We need a support that carries one fixed rear castor of a low warehouse tow vehicle, above an opening in its base. There are two per vehicle, 120 a year.

Heights are from the floor, positions from the castor's centre.
- Base: 3 mm steel, top at 72 mm, with an opening 104 mm fore and aft by 87 mm across.
- Castor: its mounting face must lie at 125 mm. Its plate is 100 mm fore and aft by 85 mm across, with four M8 bolts on 80 by 60 mm. It goes in from below.
- The two outboard bolts also clamp a 3 mm bracket on top of the support.
- The body's side wall is 58 mm outboard.

Allow 400 N upward, for the moment when one wheel carries the whole rear axle. The wheel must stay free to turn in the opening. Indoor, dusty.

The castor's face has to sit 53 mm above the base, and its plate has to come up through the opening. A folded bridge with two legs does both. It is laser-cut from 3 mm S235, folded twice and welded to the base beside the opening.

The legs are 98 mm apart outside and 92 mm inside, so the 85 mm plate clears the 3 mm bend radii. They stand 2.5 mm outside the opening's edge. Along the vehicle the stool is 104 mm long and open at both ends. Its overall height of 56 mm puts the underside of the top at 125 mm.

Four 9 mm holes take the M8 bolts. They lie 16 mm from the legs' inner faces, so the top bends little: 200 N × 16 mm over the 86 mm of width that the holes leave gives about 25 N/mm². The flat top also seats the bracket. It is powder-coated once the frame is welded.

CAD program (build123d, mm):

```python
"""Rear stool. The origin is under the castor's centre, on the base's top, 72 mm above the floor; x runs across the vehicle, y along it."""

from build123d import *

PLATE = 3
CLEAR = {3: 3.4, 4: 4.5, 5: 5.5, 6: 6.6, 8: 9}  # clearance holes, ISO 273 medium
BASE_TOP = 72
REAR_H = 125
REAR_HOLES = (80, 60)
REAR_STOOL = (98, 104)


def grid(size, at=(0, 0)):
    return [(at[0] + i * size[0] / 2, at[1] + j * size[1] / 2) for i in (-1, 1) for j in (-1, 1)]


def bent(corners, t, radii=None):
    """Section of a bent sheet: corners run along one face, and the metal lies to their left; `radii` are the inner ones."""
    radii, p = radii or [t] * len(corners), [Vector(c) for c in corners]
    ways = [(b - a).normalized() for a, b in zip(p, p[1:])]
    left = [way.rotate(Axis.Z, 90) for way in ways]
    with BuildSketch() as section:
        with BuildLine():
            for side in (0, t):
                at = p[0] + left[0] * side
                for corner, r, before, after, m, n in zip(p[1:], radii, ways, ways[1:], left, left[1:]):
                    radius = r + t if before.cross(after).Z > 0 else -r  # of the first face; positive where it turns left
                    centre = corner + (m + n) * (radius / (1 + m.dot(n)))
                    start, middle, end = [centre - normal * (radius - side) for normal in (m, (m + n).normalized(), n)]
                    Line(at, start)
                    ThreePointArc(start, middle, end)
                    at = end
                Line(at, p[-1] + left[-1] * side)
            for end in (0, -1):
                Line(p[end], p[end] + left[end] * t)
        make_face()
    return section.sketch


size = REAR_STOOL
height = REAR_H + PLATE - BASE_TOP
holes = REAR_HOLES[::-1]

length, width = size
with BuildPart() as part:
    extrude(Plane.XZ * bent([(length / 2, 0), (length / 2, height), (-length / 2, height), (-length / 2, 0)], PLATE), amount=width / 2, both=True)
    with Locations(*grid(holes)):
        Hole(CLEAR[8] / 2)

result = part.part
```
